Behind a robot's elbow, a motor turns a long tube that rolls the wrist. We need the gear on that tube.

Datum: the tube's rear end, positive forward.
- Tube: 45 mm outside, with a keyseat from +4 to +32 mm for a low key 14 mm wide that needs a keyway 2.1 mm deep in the hub.
- Motor pinion: module 2, 18 teeth, 20° spur, 66 mm from the tube's axis, teeth from -17 to +11.
- A second shaft, 30 mm, runs inside at another speed. A ball bearing 30 x 55 x 13 on it, from -15 to -2, must support this gear.
- Peak torque 54 N m, both ways; 1,125 rpm, in grease.
- The housing's room is about 196 mm across.
- 200 a year.

Centres of 66 mm and 18 pinion teeth leave 48 teeth, 100 mm across the tips. The face is 24 mm, inside the pinion's 28. At peak the teeth carry 54 / 0.048 = 1,130 N, which is light. They are hobbed in 16MnCr5 and case-hardened for wear.

The gear is also the bearing's housing. A seat 55 mm across and 13 deep in its rear face grips the outer ring, so the teeth run directly over the bearing that supports them. The rim there is still 18 mm thick below the roots.

The 45 mm bore follows, 50 mm from the rear face to the hub's end, which covers the whole key. The keyway is broached right through. It reaches a radius of 24.6 mm, less than the bearing seat's 27.5, so it doesn't cut the seat.

The hub is 66 mm across and takes an M5 set screw opposite the key. Seat and bore are ground in one holding, so that tube and inner shaft stay in line.

The model, in CadQuery:

```python
"""Roll gear. Its rear face lies on z = 0 and z points forward; the tube's rear end, the brief's datum, is at z = 15."""

import math
import cadquery as cq


def polar(radius, angle):
    return radius * math.cos(math.radians(angle)), radius * math.sin(math.radians(angle))


# Bearing 6006
outer, width = 55, 13
tight_seat = outer - 0.02  # N7, for an outer ring that no circlip or cover holds

# Keyway to DIN 6885-3
key_width, key_deep = 14, 2.1  # width, depth in hub

# Gear
module, teeth, face = 2, 48, 24
tip = module * (teeth / 2 + 1)
BACKLASH = 0.12

# Hub
shaft_d, hub_d, end = 45, 66, 50
screw, screw_at = 5, 38
edge = 0.5  # chamfer on the corners that stand out


def tooth_half(module, teeth, r):
    """Half the angle, in degrees, that a 20 degree involute tooth takes at a radius."""
    pitch = module * teeth / 2

    def involute(radius):
        a = math.acos(min(1, pitch * math.cos(math.radians(20)) / radius))
        return math.tan(a) - a

    return math.degrees((math.pi * module / 2 - BACKLASH) / (2 * pitch) + involute(pitch) - involute(r))


# The turned blank, as (radius, height) corners
outside = [
    (tip - edge, 0),
    (tip, edge),
    (tip, face - edge),
    (tip - edge, face),
    (hub_d / 2, face),
    (hub_d / 2, end - edge),
    (hub_d / 2 - edge, end),
]
inside = [
    (tight_seat / 2 + edge, 0),
    (tight_seat / 2, edge),
    (tight_seat / 2, width),
    (shaft_d / 2 + edge, width),
    (shaft_d / 2, width + edge),
    (shaft_d / 2, end - edge),
    (shaft_d / 2 + edge, end),
]
blank = cq.Workplane("XZ").polyline(outside + inside[::-1]).close().revolve(360, (0, 0, 0), (0, 1, 0))

# A keyway on the bore's +x side and a set screw opposite
keyway = cq.Workplane("XY").box(shaft_d / 2 + key_deep, key_width, end, centered=(False, True, False))
screw_hole = (
    cq.Workplane("YZ", origin=(-hub_d / 2, 0, screw_at))
    .circle(screw / 2)
    .extrude((hub_d - shaft_d) / 2 + 1)
)

# The gaps between the teeth
root = tip - 2.25 * module
foot = max(root + 0.3, module * teeth / 2 * math.cos(math.radians(20)))
radii = [foot, (foot + tip) / 2, tip + 0.2]
flank = [polar(r, 180 / teeth - tooth_half(module, teeth, r)) for r in [root, *radii]]
other = [(x, -y) for x, y in flank]
cutter = (
    cq.Workplane("XY")
    .moveTo(*flank[0])
    .lineTo(*flank[1])
    .threePointArc(flank[2], flank[3])
    .lineTo(tip + 1, 0)
    .lineTo(*other[3])
    .threePointArc(other[2], other[1])
    .lineTo(*other[0])
    .close()
    .extrude(face)
)
gaps = (
    cq.Workplane("XY")
    .polarArray(0, 180 / teeth, 360, teeth)
    .eachpoint(lambda loc: cutter.val().moved(loc))
)

result = blank.cut(keyway).cut(screw_hole).cut(gaps)
```
